Six air grippers stand in a row on this part, which also closes the air channel in the bar below. Positions from its centre, x along the row.
- Below: a bar 20 mm wide and 224 long, with an open channel ringed by an O-ring. The ring is 6.2 mm wide between centre lines, reaches just past x ±100 and is squeezed 0.35 mm. Pressure: up to 7 bar.
- Four grippers at x ±35 and ±100: M3 screws on 15 x 14 mm pass up through both bars. Each gripper has a 4 mm air spigot on its axis, to be sealed with a 4 x 1 O-ring.
- Two grippers at x ±67.5, 20 mm off the line on opposite sides: two M3 each, 15 mm apart and 13 mm off the line. Either may be moved to the other side.
- Two clamp screws below, at y ±15, need a 3 mm hexagon key from above.

Twenty a year.

A flat part with thirty holes, twenty times a year, suits a laser, so I take 5052 sheet. Only the four seal seats are milled afterwards.

The sheet is 2 mm thick. Each seat is 5.6 mm wide and 1.3 mm deep, which squeezes the 1 mm cord by 20% and leaves a 0.7 mm floor round a 4.1 mm hole.

Stiffness is the other test. At 7 bar the channel pushes up with 0.7 x 6.2 = 4.3 N per millimetre, and the longest gap between screws is 55 mm. Held at both ends, the 42 mm wide bar bows about 0.05 mm, small against the O-ring's 0.35 mm squeeze.

The 42 mm width puts metal round the offset grippers' screws, 13 mm from the middle, and lets those grippers overhang. Their holes are cut on both sides, so a gripper can change edge. Two 6.4 mm holes let the key through. One notch, 3.5 x 6 mm, is cut in the edge opposite each offset gripper.

The model, in CadQuery:

```python
"""Gripper bar."""

import cadquery as cq

SIDES = (1, -1)
CLEAR = {2.5: 2.7, 3: 3.4, 4: 4.5}  # clearance drills
CLAMP_Y = 15
BAR_L = 224
BAR_W = 42
BAR_T = 2
ACCESS_D = 6.4
BAR_NOTCH = (3.5, 6)
GLAND_D, GLAND_DEPTH, FEED_HOLE = 5.6, 1.3, 4.1
INNER_X, PINCER_X, OUTER_X, STAGGER = 35, 67.5, 100, 20
TAIL_HOLES = (15, 14)
HOOK_XS = (-OUTER_X, -INNER_X, INNER_X, OUTER_X)
HOOK_SCREWS = [(x + i * TAIL_HOLES[0] / 2, j * TAIL_HOLES[1] / 2) for x in HOOK_XS for i in SIDES for j in SIDES]
PINCER_SCREWS = [(s * PINCER_X + i * TAIL_HOLES[0] / 2, -s * (STAGGER - TAIL_HOLES[1] / 2)) for s in (-1, 1) for i in SIDES]

bar = (
    cq.Workplane("XY")
    .box(BAR_L, BAR_W, BAR_T, centered=(True, True, False))
    .edges("|Z")
    .fillet(1)
    .faces(">Z")
    .workplane(origin=(0, 0, 0))
    .pushPoints([(s * PINCER_X, s * BAR_W / 2) for s in SIDES])
    .rect(BAR_NOTCH[0], 2 * BAR_NOTCH[1])
    .cutThruAll()
    .pushPoints(HOOK_SCREWS + PINCER_SCREWS + [(x, -y) for x, y in PINCER_SCREWS])  # a pincer can stand at either edge
    .hole(CLEAR[3])
    .pushPoints([(0, s * CLAMP_Y) for s in SIDES])
    .hole(ACCESS_D)  # the key reaches the row's clamp screws
    .pushPoints([(x, 0) for x in HOOK_XS])
    .cboreHole(FEED_HOLE, GLAND_D, GLAND_DEPTH)
)

result = bar
```
